Datum: middle of the wheel axle; x right, y forward along the part. The axle lies 11.5 mm above its top face.

- Job: frame and blade of a small wedge robot. The front edge rests on plywood through a glide tape 12 mm wide and 0.25 mm thick, and must get under an opponent 2 mm off the floor.
- Gearbox: two M3 screws at x ±25.8, y 7.5; two pegs, 2 mm across and 1.1 long, at x 0, y -6 and 34.
- Tyres: 55 mm across, from x 36 to 60 on each side.
- Carries drivers, battery and receiver, up to 49 mm wide, with tape ends as far as y 193.
- Room: 150 mm wide; front edge at most 250 ahead of the axle.
- Load: 4.5 N anywhere.
- Mass: at most 100 g.
- Children handle it.
- One a year.

A flat blank does every job here, so I laser-cut it from 1.2 mm aluminium 5052 and grind the bevel afterwards. It weighs 72 g; steel would weigh 210. With 4.5 N at the middle of 215 mm, the 101 mm wide section sees 242 / 24.2 = 10 MPa.

The front edge lies at y 215, which leaves 22 mm of bare blade ahead of the tape. A 15 degree bevel runs down to about 0.7 mm above the underside, where its foot is broken, so the slope starts about 0.9 mm above the floor with the glide tape on.

Between the wheels the sheet narrows to 68 mm, 2 mm clear of each tyre. The notches end at y 29.5, ahead of the tyre's 27.5.

The rear peg gets a 2.3 mm hole. The front one gets a slot 2.3 wide and 3.3 long, so the pair sets the angle without fighting over the distance. The screw holes are 3.4. The outline is broken 0.2 on both faces for the children's fingers. Grinding the bevel takes that break away and leaves some 2 mm sharp at each of its ends, right at the front corners, so I file the bevel's ends to the same 0.2 afterwards, along with its foot.

CAD program (FreeCAD, mm):

```python
"""Chassis sheet. x and y start at the middle of the axle, z at the sheet's underside, 12.7 mm below the axle."""

import math
import FreeCAD as App
import Part
from FreeCAD import Vector

SHEET_T = 1.2
SHEET_REAR, SHEET_FRONT = -23, 215
SHEET_WIDE, SHEET_NARROW = 101, 68
NOTCH_Y, SHEET_CORNER = 29.5, 1
BLADE_ANGLE, BLADE_LAND = 15, 0.6  # bevel of the pushing edge
EDGE_BREAK = 0.2  # on both faces, all round, and at the bevel's foot and ends
LUG_X, LUG_Y, LUG_HOLE = 25.8, 7.5, 3.4  # the gearbox is screwed on by two lugs
PEGS = (-6, 34)
PEG_HOLE = 2.3
PEG_SLOT_L = 3.3
BLADE_BLOCK = 70  # depth of the block that shapes the bevel: it takes in the whole sheet


def sheet_corners():
    """Anticlockwise from the right rear corner."""
    side = [(SHEET_NARROW / 2, SHEET_REAR), (SHEET_NARROW / 2, NOTCH_Y), (SHEET_WIDE / 2, NOTCH_Y), (SHEET_WIDE / 2, SHEET_FRONT)]
    return [Vector(x, y, 0) for x, y in side + [(-x, y) for x, y in side[::-1]]]


def rounded_wire(corners, radius):
    """Closed outline with its right-angled corners rounded."""
    edges = []
    for i, corner in enumerate(corners):
        following = corners[(i + 1) % len(corners)]
        back = (corners[i - 1] - corner).normalize()
        ahead = (following - corner).normalize()
        middle = corner + (back + ahead) * (radius * (1 - math.sqrt(0.5)))
        end = corner + ahead * radius
        edges.append(Part.Arc(corner + back * radius, middle, end).toShape())
        edges.append(Part.LineSegment(end, following - ahead * radius).toShape())
    return Part.Wire(edges)


sheet = Part.Face(rounded_wire(sheet_corners(), SHEET_CORNER)).extrude(Vector(0, 0, SHEET_T))
sheet = sheet.makeChamfer(EDGE_BREAK, [e for e in sheet.Edges if e.BoundBox.ZLength < SHEET_T / 2])

holes = [Part.makeCylinder(LUG_HOLE / 2, SHEET_T, Vector(x, LUG_Y, 0)) for x in (LUG_X, -LUG_X)]
holes.append(Part.makeCylinder(PEG_HOLE / 2, SHEET_T, Vector(0, PEGS[0], 0)))
r = PEG_HOLE / 2
low, high = PEGS[1] - PEG_SLOT_L / 2, PEGS[1] + PEG_SLOT_L / 2
slot = Part.Wire([
    Part.Arc(Vector(-r, low + r, 0), Vector(0, low, 0), Vector(r, low + r, 0)).toShape(),
    Part.LineSegment(Vector(r, low + r, 0), Vector(r, high - r, 0)).toShape(),
    Part.Arc(Vector(r, high - r, 0), Vector(0, high, 0), Vector(-r, high - r, 0)).toShape(),
    Part.LineSegment(Vector(-r, high - r, 0), Vector(-r, low + r, 0)).toShape(),
])
holes.append(Part.Face(slot).extrude(Vector(0, 0, SHEET_T)))
for hole in holes:
    sheet = sheet.cut(hole)

# The sheet keeps what lies in a tilted block: its top is the bevel, its sides spread at 45 degrees and break the bevel's foot and ends
length = SHEET_FRONT - SHEET_REAR
sections = []
for depth in (0, BLADE_BLOCK):
    spread = depth - EDGE_BREAK
    x = SHEET_WIDE / 2 + spread
    rear, front = -length - spread, spread
    corners = [Vector(x, rear, -depth), Vector(x, front, -depth), Vector(-x, front, -depth), Vector(-x, rear, -depth)]
    sections.append(rounded_wire(corners, SHEET_CORNER + spread))
block = Part.makeLoft(sections, True, True)
block.Placement = App.Placement(Vector(0, SHEET_FRONT, BLADE_LAND), App.Rotation(Vector(1, 0, 0), -BLADE_ANGLE))

result = sheet.common(block)
Part.show(result)
```
